This part closes the front or the rear of a 140 mm wide robot body and carries small sensors. One shape serves both ends. Depths run back from the centre of its outer face.

- It slides over two side rails, 36 mm high over their flanges, whose ends lie 7.7 mm back and have 1.2 mm chamfers at top and bottom.
- The rails' webs, at the body's sides, run on 26.4 mm high to 2.3 mm back, with 1.6 mm chamfers on their end corners.
- M3 threads in the flanges, top and bottom: 61 mm either side of the middle, 12.5 mm back.
- Floor and lid begin 16.7 mm back.
- At the rear, a charging socket sits on the centre, its mouth 2.2 mm back. The plug is 5.5 mm thick and 9.5 mm long.
- Sensors on 3 mm screws look straight out, or 45 degrees up or down.
- A post hit at 0.28 m/s with 2.9 kg brings 0.11 J.
- 4,000 a year.

Sensors at 45 degrees need a sloping face. Each corner is therefore made with two 45 degree bends instead of one square bend, and the facet between them carries nine 3.2 mm holes. Four bends in all shape the cap from one laser-cut blank of 1.9 mm aluminium 5052-H32, which is then anodised.

The inside height is 36.3 mm, so the cap slides over the 36 mm rails, and its four countersunk screws close the play. The flanges reach 16.3 mm back and leave a 0.4 mm seam to floor and lid. Each flange also has seven 3.2 mm holes at 15 mm pitch.

The face has three 8 mm holes at 42 mm pitch, each ringed by four 3.2 mm holes. The middle one passes the charging plug, which enters the socket by 9.5 − 2.2 = 7.3 mm. That lets the same cap serve front and rear. Whether the face dents when it hits a post is to be tested.

The 3.2 mm holes give the sensors' 3 mm screws 0.2 mm of play. Holes of 3 mm would give none, so some screws would bind or miss their sensor's holes.

CAD program (FreeCAD, mm):

```python
"""End cap. The face's outside is z = 0 and the flanges rise along +z."""

import math
import FreeCAD as App
import Part
from FreeCAD import Vector

SIDES = (1, -1)
T = 1.9
BEND_R = T
BODY_L, BODY_W = 203.4, 140
RAIL_H = 36
CAP_PLAY = 0.3
CAP_H = RAIL_H + CAP_PLAY + 2 * T
PLATE_L = 170
SEAM = 0.4
FACET = 7.5  # each leg of the end cap's 45 degree corners
SCREW_Y = 61
CAP_SCREW_X = 89.2
M3_CLEAR = 3.2
M3_SINK = 5.7
HOLE = M3_CLEAR  # accessory holes, for the sensors' M3 screws
PORT_D, PORT_RING, PORT_PITCH = 8, 14, 42  # ringed sensor holes
CAP_PAIR_Y, CAP_ROW_PITCH, CAP_ROW_N = 18.5, 15, 7
CAP_ROW = [(k - CAP_ROW_N // 2) * CAP_ROW_PITCH for k in range(CAP_ROW_N)]


def polar(r, degrees):
    return r * math.cos(math.radians(degrees)), r * math.sin(math.radians(degrees))


def port_ring():
    return [polar(PORT_RING / 2, a) for a in range(0, 360, 90)]


CAP_DEPTH = (BODY_L - PLATE_L) / 2 - SEAM
CAP_COLUMNS = (-SCREW_Y, *CAP_ROW, SCREW_Y)
CAP_ROW_Z = BODY_L / 2 - CAP_SCREW_X


def cap_openings():
    """The holes in the face."""
    openings = []
    for x in (-PORT_PITCH, 0, PORT_PITCH):
        openings.append(Part.makeCylinder(PORT_D / 2, T, Vector(x, 0, 0)))
        for dx, dy in port_ring():
            openings.append(Part.makeCylinder(HOLE / 2, T, Vector(x + dx, dy, 0)))
    for s in SIDES:
        openings.append(Part.makeCylinder(HOLE / 2, T, Vector(s * CAP_PAIR_Y, 0, 0)))
    return openings


def cap_block(inset):
    """The cap's section, moved in by inset, as a solid bar with rounded bends."""
    half, leg = CAP_H / 2 - inset, FACET - inset * (2 - math.sqrt(2))
    points = [
        (half, CAP_DEPTH),
        (half, inset + leg),
        (half - leg, inset),
        (leg - half, inset),
        (-half, inset + leg),
        (-half, CAP_DEPTH),
    ]
    outline = Part.makePolygon([Vector(-BODY_W / 2, y, z) for y, z in points + points[:1]])
    block = Part.Face(outline).extrude(Vector(BODY_W, 0, 0))
    bends = [
        e for e in block.Edges
        if abs(e.BoundBox.XLength - BODY_W) < 0.01 and e.CenterOfMass.z < CAP_DEPTH - 0.01
    ]
    return block.makeFillet(BEND_R + T - inset, bends)


cap = cap_block(0).cut(cap_block(T))

holes = cap_openings()
for s in SIDES:
    for x in CAP_COLUMNS:
        holes.append(Part.makeCylinder(
            HOLE / 2, T + 0.5, Vector(x, s * (CAP_H - FACET) / 2, FACET / 2), Vector(0, -s, 1)))
    inward = Vector(0, -s, 0)
    for x in CAP_ROW:
        holes.append(Part.makeCylinder(HOLE / 2, T + 0.5, Vector(x, s * CAP_H / 2, CAP_ROW_Z), inward))
    for k in SIDES:
        screw = Vector(k * SCREW_Y, s * CAP_H / 2, CAP_ROW_Z)
        shank = Part.makeCylinder(M3_CLEAR / 2, T + 0.5, screw, inward)
        sink = Part.makeCone(M3_SINK / 2, M3_CLEAR / 2, (M3_SINK - M3_CLEAR) / 2, screw, inward)
        holes.append(shank.fuse(sink))

result = cap.cut(holes)
Part.show(result)
```
